Undergrowth catches the front edge of a tracked carrier's cover. A guard should run round the nose, from a rail post on one side to the post on the other.

Datum: the bumper's front face, the centre line and the ground.

- Posts: 22 mm steel tubes, leaning 23.8° fore and aft. The guard meets their axes 491 mm behind the datum face, 370 mm to each side and 809 mm up.
- Front: two 4.76 mm tabs lie on the bumper's face, 130 mm to each side, and are welded to the guard.
- The cover's sides are 276 mm from the centre line, and its front is 4 mm behind the datum face. For service it lifts and slides out forward over the guard, with its lowest edges 726 mm up.
- A push of 500 N at any point.
- All the guard's joints are welded, and its tabs are held to the bumper by M6 screws; 40 a year.

The guard has to be high at the posts and low in front, where the cover slides over it. One S235 tube of 22 × 2 mm does this with two bends of 44 mm radius.

Its front run lies 712 mm up, so its top is at 723 mm, 3 mm under the passing cover. Its axis lies 15.8 mm ahead of the bumper, just touching the tabs. The corners of its axis are 297 mm out, which leaves 15 mm between the legs and the cover's sides, but the bends cut inside them and pass the cover's front corners with only 3 mm. From there each leg climbs back and outward to its post.

The ends stop 5 mm short of the posts' axes and are notched with a 22 mm cutter at the posts' lean, so each saddle fits round its post for welding.

The longest free length, from a tab round the corner to a post, is about 690 mm. Even simply supported, 500 × 690 / 4 = 86 Nm, over 577 mm³, gives 149 MPa.

The part in CadQuery (millimetres):

```python
"""Nose guard. Its ends are notched to the posts.

x runs to the rear, from 1059.94 mm behind the bumper's front face; y runs from the centre line, and z up from the ground.
"""

import math
import cadquery as cq

T5 = 4.76
T8 = 7.94
NOSE_X = -1052
BUMPER_X = NOSE_X - T8
TUBE_D, TUBE_WALL, TUBE_R = 22, 2, 44
FOOT_X = (-490, 57, 615)
FOOT_Y = 370
FOOT_SPREAD = 100
FOOT_KNEE = 762
CROSSBAR_Z = 882
HOOP_X = 47
GUARD_END_Z = 809
GUARD_Y = 297
GUARD_Z = 712
GUARD_SHORT = 5
GUARD_X = BUMPER_X - T5 - TUBE_D / 2


def between(a, b, x):
    """The height at x of the line through a and b."""
    return a[1] + (b[1] - a[1]) * (x - a[0]) / (b[0] - a[0])


LEG_LEAN = math.atan2(FOOT_SPREAD - HOOP_X, CROSSBAR_Z - FOOT_KNEE)
GUARD_CORNER = cq.Vector(GUARD_X, GUARD_Y, GUARD_Z)
GUARD_JOINT = cq.Vector(
    FOOT_X[0] - between((FOOT_KNEE, FOOT_SPREAD), (CROSSBAR_Z, HOOP_X), GUARD_END_Z), FOOT_Y, GUARD_END_Z
)
GUARD_LEG = (GUARD_JOINT - GUARD_CORNER).normalized()
GUARD_END = GUARD_JOINT - GUARD_LEG * GUARD_SHORT

# The guard is bent in one sloping plane, with its corners on the local y axis
reach = math.hypot(GUARD_END.x - GUARD_X, GUARD_END.z - GUARD_Z)
bend = math.acos(GUARD_LEG.y)
run = TUBE_R * math.tan(bend / 2)
arc_x, arc_y = run * math.sin(bend), GUARD_Y + run * math.cos(bend)

path = (
    cq.Workplane(
        cq.Plane(
            origin=(GUARD_X, 0, GUARD_Z),
            xDir=(GUARD_LEG.x, 0, GUARD_LEG.z),
            normal=(-GUARD_LEG.z, 0, GUARD_LEG.x),
        )
    )
    .moveTo(reach, -GUARD_END.y)
    .lineTo(arc_x, -arc_y)
    .tangentArcPoint((0, run - GUARD_Y), relative=False)
    .lineTo(0, GUARD_Y - run)
    .tangentArcPoint((arc_x, arc_y), relative=False)
    .lineTo(reach, GUARD_END.y)
)

guard = (
    cq.Workplane(
        cq.Plane(
            origin=(GUARD_END.x, -GUARD_END.y, GUARD_END.z),
            normal=(-GUARD_LEG.x, GUARD_LEG.y, -GUARD_LEG.z),
        )
    )
    .circle(TUBE_D / 2)
    .circle(TUBE_D / 2 - TUBE_WALL)
    .sweep(path)
)

# Notches along the leaning posts
for s in (-1, 1):
    post = (
        cq.Workplane(
            cq.Plane(
                origin=(GUARD_JOINT.x, s * FOOT_Y, GUARD_END_Z),
                xDir=(math.cos(LEG_LEAN), 0, -math.sin(LEG_LEAN)),
                normal=(math.sin(LEG_LEAN), 0, math.cos(LEG_LEAN)),
            )
        )
        .workplane(offset=TUBE_D)
        .circle(TUBE_D / 2)
        .extrude(-3 * TUBE_D)
    )
    guard = guard.cut(post)

result = guard
```
